- Front bearing plate of a pressure gauge's gear movement. Datum: the pinion's axis, with x towards the sector's shaft.
- Pinion journal: 2.96 mm at x = 0. Sector pivot: 1.96 mm at x = 33.2, reaching 1.3 mm past the plate's inner face. This spacing sets the gear mesh.
- Two pillars carry the plate at x = -11 and 13, each with a 2.5 mm tenon.
- A 4 mm post stands at x = -5.25, y = 9.1. The whole movement turns 4° either way about the datum.
- A calibration screw with a 5.5 mm head sits 8 to 12 mm beyond the sector's shaft and must be reachable from the front.
- The dial is 3.3 mm in front of the inner face.
- Bearing loads are below 1 N; oiled, -40 to +60 °C.
- 10,000 a year.

All four holes lie on one line, so the plate is a straight bar with round ends, 9 mm wide and 53.2 mm long. It is blanked from 1.21 mm 304 sheet, which nearly fills the 1.3 mm pivot and leaves 2 mm to the dial for the pillars' riveted ends.

The width is kept down by the neighbours. The bar clears the post by more than 2 mm at either end of the 4° turn. Its end runs only 4.5 mm past the sector's shaft, which leaves at least 0.6 mm to the head of the calibration screw at its nearest setting.

The two bearings are not finished in the die. They are drilled and reamed in one jig to 3.0 and 2.0 mm, because their spacing decides whether the gears bind. Each shaft then has 0.04 mm of play. The pillar holes are 2.6 mm, loose enough for the tenons to drop in before riveting.

CAD program (CadQuery, mm):

```python
"""Front plate."""

import cadquery as cq

PLATE_T = 1.21
MODULE = 0.3
PINION_TEETH = 17
WHEEL_TEETH = 204
MESH_ROOM = 0.05  # the gears stand this much further apart, so they never bind; the hairspring takes up the play
PIVOT_D = 2
FRONT_PIVOT_D = 3
RIVET_HOLE = 2.6
PILLARS = (-11, 13)
ARM_W = 9
CENTRES = MODULE * (WHEEL_TEETH + PINION_TEETH) / 2 + MESH_ROOM

plate = (
    cq.Workplane("XY")
    .center((PILLARS[0] + CENTRES) / 2, 0)
    .slot2D(CENTRES - PILLARS[0] + ARM_W, ARM_W)
    .extrude(PLATE_T)
)
for x, d in (0, FRONT_PIVOT_D), (CENTRES, PIVOT_D), *[(x, RIVET_HOLE) for x in PILLARS]:
    plate = plate.faces(">Z").workplane(origin=(x, 0, 0)).hole(d)

result = plate
```
